Each side of a robot's forearm has a belt room closed by a cast cover, and this part seals the joint against paint mist; with two per arm, 600 are needed a year. From the wrist's bending axis the joint has straight sides at ±54 mm that run back 385 mm to corners of radius 35, and a round end of radius 54 in front. The cover's wall is nominally 4 mm thick, at the joint 4.3 mm and across the back end 6.2 mm, with solid bosses round its five M4 screws, which sit 47.5 mm in front of the axis and at ±47.5 mm, 122 and 338 mm behind it. The screws close the joint to 0.8 mm.

The cover bears on a thin wall, so the gasket is a narrow band: 5 mm wide, 0.7 mm more than the wall along the sides and round the front, so that a small shift does not uncover it. Across the back end the wall is 1.2 mm wider than the band, which stays wholly under it if it shifts inward. The screws lie further in than that band. Round each one the rubber therefore widens to a lobe of 6 mm radius with a 4.5 mm hole, which seals under the boss and holds the gasket while the cover is fitted.

The sheet is 1 mm NBR, squeezed by a fifth in the 0.8 mm gap. The shape is the same above and below the centre line, so one gasket serves either side of the forearm.

It is laser-cut from sheet. A band this long and narrow would be awkward to mould, and no punch has to be bought.

The part in FreeCAD (millimetres):

```python
"""Side cover gasket. The wrist's bending axis crosses it at x = 670, y = 0, and +x points to the front."""

import math

import FreeCAD as App
import Part
from FreeCAD import Vector

FOREARM_L = 670
CLEARANCE = {3: 3.4, 4: 4.5, 5: 5.5, 6: 6.6, 8: 9, 10: 11, 12: 13.5, 16: 18}
BODY_X = 285
BODY_H = 54
BODY_CORNER = 35
COVER_WALL = 4
COVER_SCREW_X = (332, 548)
COVER_SCREW_R = 47.5
COVER_GASKET_T = 1
COVER_HOLES = [(FOREARM_L + COVER_SCREW_R, 0), *((x, way * COVER_SCREW_R) for x in COVER_SCREW_X for way in (1, -1))]


def side_outline(inset=0.0, tail=0.0):
    """The forearm from the side, with its front end round about the wrist's bending axis."""
    half = BODY_H - inset
    back = BODY_X + tail
    r = BODY_CORNER - inset / 2
    mid = r * (1 - math.sqrt(0.5))
    outline = [
        Part.LineSegment(Vector(FOREARM_L, half, 0), Vector(back + r, half, 0)),
        Part.Arc(Vector(back + r, half, 0), Vector(back + mid, half - mid, 0), Vector(back, half - r, 0)),
        Part.LineSegment(Vector(back, half - r, 0), Vector(back, r - half, 0)),
        Part.Arc(Vector(back, r - half, 0), Vector(back + mid, mid - half, 0), Vector(back + r, -half, 0)),
        Part.LineSegment(Vector(back + r, -half, 0), Vector(FOREARM_L, -half, 0)),
        Part.Arc(Vector(FOREARM_L, -half, 0), Vector(FOREARM_L + half, 0, 0), Vector(FOREARM_L, half, 0)),
    ]
    return Part.Face(Part.Wire([curve.toShape() for curve in outline]))


up = Vector(0, 0, COVER_GASKET_T)
gasket = side_outline().extrude(up)
gasket = gasket.cut(side_outline(COVER_WALL + 1, COVER_WALL + 1).extrude(up))

pads = []
holes = []
for x, y in COVER_HOLES:
    centre = Vector(x, y, 0)
    pad = Part.makeCylinder(BODY_H - COVER_SCREW_R - 0.5, COVER_GASKET_T, centre)
    # The pad's seam turns outwards, into the rim
    pad.rotate(centre, Vector(0, 0, 1), 90 * y / COVER_SCREW_R)
    pads.append(pad)
    holes.append(Part.makeCylinder(CLEARANCE[4] / 2, COVER_GASKET_T + 2, centre - Vector(0, 0, 1)))

gasket = gasket.multiFuse(pads).removeSplitter()
gasket = gasket.cut(holes)

result = gasket
Part.show(result)
```
